Design the hand-set pointer for a vacuum gauge's high limit. Radii are from the gauge axis, heights from the dial's face.

It turns on a 4 mm stud, in a 1.5 mm gap below a collar at 33.1 mm; a wave washer takes 0.7 mm of that gap. Its tip reads on ticks at 62 to 67 mm radius.

It carries a contact rivet (1.5 mm shank, head 1 mm high) at 25 mm radius and a magnet screw (3.5 mm, pitch 0.35) at 21 mm. Both face a 0.8 mm contact rod at 10.9 mm height. At the limit the rod's axis lies 1.6 mm anticlockwise of the pointer's line. Rods sweep out to 26 mm radius.

A 2 mm setting pin stands 15.5 mm out, 2.2 mm clockwise of the line. The low pointer's leg, at 28.5 mm radius, reaches 5.2 mm from its own line; the two must approach to 27° but never cross.

Live, 380 V, 1 A; earthed parts below it reach 2.8 mm, keep 3 mm off. -60 to +60 °C; 10,000 a year.

The pointer has to turn high above the dial yet read close to it, so it is one strip bent into a step. It is blanked from 0.8 mm nickel silver, which fills the gap beside the washer and gives the magnet screw two turns of thread. Blue paint marks it, masked where current passes.

From a ring with a 4.15 mm bore the arm runs out to a leg at 28.5 mm radius, 2.5 mm beyond the sweeping rods. The leg drops to a blade 5.9 mm above the dial, 3.1 mm clear of earthed metal. The blade ends at 66 mm, over the ticks.

A tab folds inward from the leg at the rod's height. Its face lies 0.2 mm from the pointer's line; with the 1 mm contact head, the rod lands when its axis is 1.6 mm off, so the contact closes where the blade points.

The leg reaches 5.2 mm towards the low pointer's. They meet 2 x atan(5.2 / 28.5) = 20.7° apart, inside the 27° asked, and cannot cross.

CAD program (CadQuery, mm):

```python
"""High set pointer.

The ring's underside lies on z = 0 with the stud's axis at the origin; the pointer's line is +x, and z points away from the dial.
ARM_Z, SET_Z and BLADE_Z are heights from the back of the case: take off 31.6 mm for heights from the dial's face.
"""

from math import dist, radians
import cadquery as cq


def k_factor(radius, t):
    return 0.38 if radius <= t else 0.43 if radius <= 3 * t else 0.5


def allowance(angle, radius, t):
    return radians(abs(angle)) * (radius + k_factor(radius, t) * t)


DRIVE_D = 2.4
ARM_Z = (42.5, 58.5)
CONTACT_AT = 25
CONTACT_H = 1
MAGNET_AT = 21
HOLDER_D = 3.5
SET_Z = (63.9, 65.3)
SET_T = 0.8
SET_L = 66
SET_PIN = (15.5, -2.2)
SET_PIN_D = 2
LEG_AT, LEG_FROM, LEG_TO, BLADE_Z = 28.5, 1.3, 5.2, 37.5
TAB_FACE = DRIVE_D / 2 - CONTACT_H


def set_pointer_sheet(low, r=0.8, half=2.6, blade=2.2):
    """Ring, pin lobe, a leg down to the dial with the contact tab, and the blade. The low one is of the other hand."""
    bend, hand, top = allowance(90, r, SET_T), -1 if low else 1, SET_Z[low] - r
    leg = LEG_AT - r + bend
    ankle, tab = leg + top - (BLADE_Z + SET_T + r), leg + top - ARM_Z[low]
    tip, root = ankle + bend + SET_L - (LEG_AT + SET_T + r), TAB_FACE + r - bend
    contact, magnet, tab_end = (root - (LEG_AT - r - x) for x in (CONTACT_AT, MAGNET_AT, MAGNET_AT - half))
    px, py = SET_PIN
    corners = [(-4.5, -4.5, 4.4), (3, -4.5, 3), (7, -2.5, 3), (px - 3.5, py, 1), (px - 2.2, py - 2.4, 2), (px + 2.2, py - 2.4, 2),
               (px + 3, 0.2, 1), (LEG_AT - 2, LEG_FROM, 0), (tab - half, LEG_FROM, 0.25), (tab - half, tab_end, 1), (tab + half, tab_end, 1),
               (tab + half, LEG_FROM, 0.25), (ankle + 2.5, LEG_FROM, 1), (ankle + 7, -blade, 2), (tip, -0.9, 0.25),
               (tip, 0.9, 0.25), (ankle + 8, blade, 2), (ankle + 4, LEG_TO, 2),
               (LEG_AT - 2, LEG_TO, 0), (7, 4, 3), (3, 4.5, 3), (-4.5, 4.5, 4.4)]
    lines = [([(leg - bend / 2, LEG_TO), (leg - bend / 2, LEG_FROM)], -90), ([(ankle + bend / 2, LEG_TO), (ankle + bend / 2, LEG_FROM)], 90),
             ([(tab + half, root + bend / 2), (tab - half, root + bend / 2)], -90)]
    return ([(x, hand * y, c) for x, y, c in corners[::hand]],
            [(HOLDER_D, tab, hand * magnet), (4.15, 0, 0), (SET_PIN_D + 0.1, px, hand * py), (1.6, tab, hand * contact)],
            [(*[(x, hand * y) for x, y in ends[::hand]], angle, r) for ends, angle in lines])


HIGH_SET_POINTER = set_pointer_sheet(False)


def folded(flat, start, end, angle, radius, t):
    """A sketched bend: the flange swings about the bend's axis, and the bend zone becomes an arc."""
    start, end = cq.Vector(*start), cq.Vector(*end)  # the flange lies to the left of the line
    length, span = (end - start).Length, allowance(angle, radius, t)
    along = (end - start).normalized()
    out = cq.Vector(0, 0, 1).cross(along)
    root = (start + end) * 0.5 - out * (span / 2) + cq.Vector(0, 0, t / 2)
    side = 1 if angle > 0 else -1
    rise = side * (radius + t / 2)
    axis = root + cq.Vector(0, 0, rise)

    section = cq.Plane(origin=root, xDir=along, normal=out)  # its y points down
    cut = flat.cut(cq.Workplane(section).rect(length, t).extrude(span))
    base, flange = sorted(cut.solids().vals(), key=lambda s: s.Center().dot(out))
    arc = cq.Workplane(section).rect(length, t).revolve(abs(angle), (0, -rise, 0), (side, -rise, 0))
    flange = flange.translate(out * -span).rotate(axis, axis + along, angle)
    return cq.Workplane(obj=base).union(arc).union(cq.Workplane(obj=flange))


corners, holes, bends = HIGH_SET_POINTER

part = cq.Workplane("XY").polyline([c[:2] for c in corners]).close().extrude(SET_T)
for r in sorted({c[2] for c in corners if c[2]}):
    points = [c[:2] for c in corners if c[2] == r]
    part = (
        part.edges("|Z")
        .filter(lambda e: any(dist(p, e.Center().toTuple()[:2]) < 1e-4 for p in points))
        .fillet(r)
    )
for d, x, y in holes:
    part = part.cut(cq.Workplane("XY").moveTo(x, y).circle(d / 2).extrude(SET_T))
for start, end, angle, radius in reversed(bends):
    part = folded(part, start, end, angle, radius, SET_T)

result = part
```
